- Middle piece of a universal joint in a humanoid robot, used at both ankles and the waist. Its two axes cross at one point, the datum.
- Pitch axis, x: a pin of 11.98 mm with an 8.2 mm cross hole at its middle. It runs in a fork whose bush flanges face each other 47 mm apart.
- Roll axis, y: a pin of 7.98 mm, which must sit fast in this piece and lock the pitch pin to it. It runs in a clevis whose bush flanges are 38 mm apart.
- At the ankle the clevis is 24 mm wide along x. Its floor lies 16.5 mm below the axes, and it rolls 25° to each side.
- Load: 8 kN at peak, across both pins.
- Dry, with no upkeep; 150 a year.

Both axes must meet, so the two bores cross in one plane and the roll pin passes through the pitch pin. That one pin then holds the joint together and keys the pitch pin, without a further screw.

I mill a plus-shaped block from 42CrMo4 and blacken it. Its arms are 46.9 and 37.9 mm long, which leaves 0.05 mm at each bush flange, so the block itself takes the end thrust. The pitch bore is 12 mm, a sliding fit. The roll bore is 7.95 mm, so the pin presses in with 0.03 mm; over the 25.9 mm outside the pitch pin, 8 kN is only about 40 MPa of pressure.

The height is 18 mm, which leaves 3 mm of wall round the pitch bore. More would hit the clevis: at 25° of roll the underside comes down to 15.5 mm at the clevis' edge, 1 mm above its floor. The inner corners have 4.5 mm radii for the cutter.

The model, in CadQuery:

```python
"""Cross block."""

import cadquery as cq

LEAD = 0.4
CROSS_FORK = 24.5
LUG_Y = 20
PITCH_PIN = 12
ROLL_PIN = 8
CROSS_X, CROSS_Y = CROSS_FORK - 1.05, LUG_Y - 1.05       # the block runs between the bushes' flanges

ROLL_SEAT = ROLL_PIN - 0.05       # the roll pin is pressed into the block and runs free in its bushes

block = (
    cq.Workplane("XY")
    .box(2 * CROSS_X, 18, 18)
    .union(cq.Workplane("XY").box(16, 2 * CROSS_Y, 18))
    .edges("|Z")
    .edges(cq.selectors.BoxSelector((-10, -10, -10), (10, 10, 10)))
    .fillet(4.5)
)

# A fitted bore for each pin, with a lead-in at both ends.
block = (
    block.faces(">X").workplane(origin=(0, 0, 0)).hole(PITCH_PIN)
    .faces("<X or >X").edges("%CIRCLE").chamfer(LEAD)
)
block = (
    block.faces(">Y").workplane(origin=(0, 0, 0)).hole(ROLL_SEAT)
    .faces("<Y or >Y").edges("%CIRCLE").chamfer(LEAD)
)

result = block
```
